A forearm prosthesis has a printed nylon socket and a metal quick-change wrist. This part stays in the socket for good and gives the wrist something firm to be screwed to, again and again. Distances run from its wrist-side face into the arm.

- Socket: a 45.4 mm bore, 17.5 mm deep to a shoulder, with three grooves 2 mm wide and 0.6 mm deep that begin at 4, 8 and 12 mm.
- Wrist body: its flange lies on the wrist-side face. A 30.94 mm pilot enters by 3 mm, and a 25 mm barrel passes right through.
- Five M3 screws on a 37 mm circle, evenly spaced, reach 6.5 mm past the face.
- Loads: 300 N pull along the arm and 5 N m twist.
- Sweat and rain; 100 a year.

The wrist comes out for cleaning, so the threads must outlast many tightenings, which printed nylon would not give. I turn the ring from 6061 aluminium, 45 mm outside, leaving 0.2 mm all round for epoxy. It fills the 17.5 mm depth: 300 N over 45 x π x 17.5 = 2,470 mm² is only 0.12 MPa in the bond.

Peeling and poor wetting worry me more than shear, so three grooves 0.8 mm deep face those in the socket, and the epoxy sets as keys between them. The 31 mm bore centres the wrist's pilot with 0.06 mm of play.

The M3 threads run 9 mm deep, so a screw reaching 6.5 mm never bottoms. Their holes stop at 12 mm, which leaves 5.5 mm of solid metal between them and the epoxy at the far end. Small chamfers of 0.4 mm lead the ring into its bore.

The part in FreeCAD (millimetres):

```python
"""Lamination ring."""

import math
import FreeCAD as App
import Part
from FreeCAD import Vector

WRIST_D = 50
WRIST_HEIGHT = 27
FACE_RING_T = 6.5
FACE_SCREWS = 5
FACE_SCREW_PCD = 37
FLANGE_T = 3
LAM_RING_D = 45
LAM_RING_BORE = 31
LAM_RING_L = WRIST_HEIGHT - FACE_RING_T - FLANGE_T
LAM_GROOVES = (43.4, 2, (4, 8, 12))  # diameter, width, places
LAM_CHAMFER = 0.4
LAM_THREAD_L = 9
LAM_HOLE_L = 12


def polar(radius, angle):
    return Vector(radius * math.cos(math.radians(angle)), radius * math.sin(math.radians(angle)), 0)


FACE_SCREW_PLACES = [polar(FACE_SCREW_PCD / 2, 360 * k / FACE_SCREWS) for k in range(FACE_SCREWS)]


def make_lamination_ring():
    diameter, width, places = LAM_GROOVES
    ring = Part.makeCylinder(LAM_RING_D / 2, LAM_RING_L)
    ring = ring.cut(Part.makeCylinder(LAM_RING_BORE / 2, LAM_RING_L))
    ring = ring.makeChamfer(LAM_CHAMFER, [e for e in ring.Edges if isinstance(e.Curve, Part.Circle)])
    for z in places:  # the grooves key the ring into its glue
        groove = Part.makeCylinder(WRIST_D / 2, width, Vector(0, 0, z))
        groove = groove.cut(Part.makeCylinder(diameter / 2, width, Vector(0, 0, z)))
        ring = ring.cut(groove)
    for place in FACE_SCREW_PLACES:
        ring = ring.cut(Part.makeCylinder(1.5, LAM_THREAD_L, place))
        ring = ring.cut(Part.makeCylinder(1.25, LAM_HOLE_L, place))
    return ring.removeSplitter()


result = make_lamination_ring()
Part.show(result)
```
